A diesel's muffler needs a short pipe in two places, and one piece should suit both, 600 a year. At the inlet it connects a 10 mm thick flange of 127.2 mm bore to a round shell, 352 mm in bore with a 2 mm wall; it points squarely at the shell's axis, from which the flange's gasket face is 204 mm away. Inside the muffler it leads hot gas from the rear chamber, 439 mm long, to the middle one through a 127.1 mm hole in a 3 mm cross wall.

Both places take a 127 mm pipe, so I use one length of mild steel tube, sawn square at one saw setting. Its 2 mm wall matches the shell's, so neither edge burns away first when they are welded.

The inlet sets the shortest length. A pipe that ended on the shell would need its end cut to the shell's curve. This one passes through the wall, so a square end will do. It starts 3 mm inside the flange's face, which keeps the weld below the gasket, and at 160 mm it ends 41 mm short of the axis. The gas then has 217 mm to the far wall in which to spread.

In the cross wall the same length stands about 28 mm into the middle chamber and 128 mm into the rear one. That leaves some 310 mm to the rear chamber's end, so the gas can enter freely.

CAD program (build123d, mm):

```python
"""Muffler stub."""

from build123d import *

EXHAUST_D = 127
EXHAUST_WALL = 2
STUB_L = 160
ADD = Mode.ADD
CUT = Mode.SUBTRACT
ALONG = {"X": (1, 0, 0), "Y": (0, 1, 0), "Z": (0, 0, 1)}


def across(axis, at):
    return {"X": Plane.YZ.offset(at), "Y": Plane.XZ.offset(-at), "Z": Plane.XY.offset(at)}[axis]


def push(sketch, axis, start, end, mode=ADD):
    """Extrudes a section along an axis."""
    extrude(across(axis, min(start, end)) * sketch, amount=abs(end - start), dir=ALONG[axis], mode=mode)


def boss(axis, start, end, diameter, places=((0, 0),), bore=0, mode=ADD):
    with BuildSketch(mode=Mode.PRIVATE) as sketch:
        with Locations(*places):
            Circle(diameter / 2)
            if bore:
                Circle(bore / 2, mode=CUT)
    push(sketch.sketch, axis, start, end, mode)


diameter = EXHAUST_D
bore = EXHAUST_D - 2 * EXHAUST_WALL
length = STUB_L

with BuildPart() as piece:
    boss("Z", 0, length, diameter, bore=bore)

result = piece.part
```
